- Carries an upright 8 mm hinge pin beside the hip of a leg exoskeleton, and joins it to the pelvis side plate.
- Datum: the pin's axis; x forward, y towards the wearer.
- Side plate: 4.76 mm thick, from y = 15 to 19.76, front edge at x = −7. It has a 6.6 mm hole at x = −20.
- Two flanged dry bushes, 10 mm outside, 7.5 mm long with a 1 mm flange, go in from above and below.
- The swinging post has a pocket 18.2 mm high, with its front wall at x = 8.97 and outer wall at y = −9.2. It is open to the rear and towards the wearer, where the post ends at y = 11. The post turns 20° either way, and must stop there on this part.
- The wearer's side is free to y = 45.
- Load: 250 N fore and aft each stride, about 1 kN in a stumble.
- Eight a year.

The pin lies outside the plate's inner face and ahead of its edge, so the part reaches round that edge. I mill it from 7075 as a 16 mm high hook. With two 1 mm flanges this leaves 0.2 mm of play in the pocket.

The nose is 14 mm wide with sharp front corners. Turned 20°, a corner reaches 7 × (cos 20° + sin 20°) = 8.97 mm and meets the pocket's wall, so no separate stop is needed. The rear outer corner is rounded.

A 10 mm thick leg lies on the plate's inner face, tapped M6. The hook's shoulder seats on the plate's front edge, with a relief in the corner so that both faces touch. The relief leaves 7.5 mm of the leg, the weakest section: at 1 kN it has 1000 × 26 × 6 / (16 × 7.5²) = 173 MPa. The bore has 1 mm chamfers for the radius under each bush's flange.

The part in CadQuery (millimetres):

```python
"""Hinge eye. Reaches round the side plate into the post; y points to the wearer. The plate's front edge lines it up with the second eye on the same pin."""

import cadquery as cq

HIP_Y = 250
CORNER = 2.5
BUSH_D = 10
BUSH_LEAD = 1                                    # the radius under its flange, and the chamfer of each seat
BEAM_L = 470
PLATE_T = 4.76
PLATE_FRONT = -7
EYE_H = 16
EYE_R = 7
EYE_BOLT_X = -20
EYE_LEG = 10
EYE_BACK = -28

PLATE_Y = BEAM_L / 2
EYE_SEAT = HIP_Y - PLATE_Y + PLATE_T

back = EYE_SEAT + EYE_LEG
eye = (
    cq.Workplane("XY", origin=(0, 0, -EYE_H / 2))
    .moveTo(-EYE_R, -EYE_R)
    .lineTo(EYE_R, -EYE_R)
    .lineTo(EYE_R, EYE_R)
    .lineTo(2.5, 16)
    .lineTo(2.5, back)
    .lineTo(EYE_BACK, back)
    .lineTo(EYE_BACK, EYE_SEAT)
    .lineTo(PLATE_FRONT - 2 * CORNER, EYE_SEAT)
    .threePointArc((PLATE_FRONT - CORNER, EYE_SEAT + CORNER), (PLATE_FRONT, EYE_SEAT))
    .close()
    .extrude(EYE_H)
)
for x, y, radius in ((-EYE_R, -EYE_R, EYE_R), (2.5, 16, 4), (2.5, back, 3), (EYE_BACK, back, 2)):
    eye = eye.edges("|Z").edges(cq.selectors.NearestToPointSelector((x, y, 0))).fillet(radius)

for way in (-1, 1):
    mouth = cq.Plane(origin=(0, 0, way * EYE_H / 2), xDir=(way, 0, 0), normal=(0, 0, way))
    eye = eye.copyWorkplane(cq.Workplane(mouth)).cskHole(BUSH_D, BUSH_D + 2 * BUSH_LEAD, 90, depth=EYE_H / 2)

eye = eye.copyWorkplane(cq.Workplane("XZ", origin=(EYE_BOLT_X, EYE_SEAT, 0))).hole(6, EYE_LEG)

result = eye
```
